A motor's connector box must seal against the flat top of the motor frame. The datum is the centre of the box's four screws.
- The box's foot is 42.4 mm wide. It runs from 22.5 mm behind the datum to 29.5 ahead, and its front edge bulges 3 mm further in the middle.
- Metal feet, 6 mm in diameter, stand 15.9 mm from both centre lines. They must touch the frame, in spot faces 7 mm across and 0.2 deep, and set a gap of 0.8 mm between box and frame.
- The box is hollow. It presses on the seal with its wall, 2.5 mm thick, and with a boss round each foot, 9.6 mm across.
- Inside the seal lie a cable grommet, 15.6 mm across and 11 behind; an earth terminal, 8 mm across and 2 ahead, with its lug pointing forward; and a 3 mm pin hole, 22.4 ahead.
- Oil mist, dust and splashes; the frame may reach 100 °C.
- 3,000 a year.

The metal feet fix the squeeze, so thickness is the main choice. Sheet of 1 mm closed to 0.8 is squeezed by 20%, enough to seal without bowing the box. Nitrile withstands the oil, and a steel-rule die cuts the whole shape in one stroke.

The outline follows the box's foot. One window, 45 x 21 mm, runs from 19 mm behind the datum to 26 ahead. It clears the grommet, the earth terminal and the pin hole together, and leaves 3.5 mm of rubber at the rear and 6.2 mm at the front, so at both ends the wall's 2.5 mm rests wholly on rubber.

The feet pass through 6.4 mm holes, so rubber cannot get under them and break the earth path. These holes set the window's width: 2.2 mm of rubber remains between hole and window, and 2.1 mm between hole and outer edge. Not all of it is squeezed, as the spot faces are wider than the holes and the bosses end short of the window: 1.3 mm is squeezed on the window's side and 1.8 mm on the outer side. Those are the narrowest places in the seal, but the band is unbroken, and mist and splashes bring no pressure.

The model, in CadQuery:

```python
"""Box gasket."""

import cadquery as cq

RUBBER_SHEET = 1
BOX_EDGE_R = 3
BOX_BULGE = 3
BOX_FOOT = (22.5, 29.5, 21.2)
FOOT_PAD_D = 6
PAD_PLAY = 0.4
POWER_SHELL = (34.9, 41.3, 3, 31.8, 31.8)


def square_of(pitch):
    return [(x * pitch / 2, y * pitch / 2) for x, y in ((1, 1), (-1, 1), (-1, -1), (1, -1))]


def box_blank(sizes, height):
    rear, front, half = sizes
    return (
        cq.Workplane("XY")
        .moveTo(front, half)
        .lineTo(-rear, half)
        .lineTo(-rear, -half)
        .lineTo(front, -half)
        .threePointArc((front + BOX_BULGE, 0), (front, half))
        .close()
        .extrude(height)
        .edges("|Z")
        .fillet(BOX_EDGE_R)
    )


window = (
    cq.Workplane("XY", origin=(3.5, 0, 0))
    .rect(BOX_FOOT[0] + BOX_FOOT[1] - 7, 21)
    .extrude(RUBBER_SHEET)
    .edges("|Z")
    .fillet(4)
)

pad_holes = (
    cq.Workplane("XY")
    .pushPoints(square_of(POWER_SHELL[3]))
    .circle((FOOT_PAD_D + PAD_PLAY) / 2)
    .extrude(RUBBER_SHEET)
)

gasket = box_blank(BOX_FOOT, RUBBER_SHEET).cut(window).cut(pad_holes)

result = gasket
```
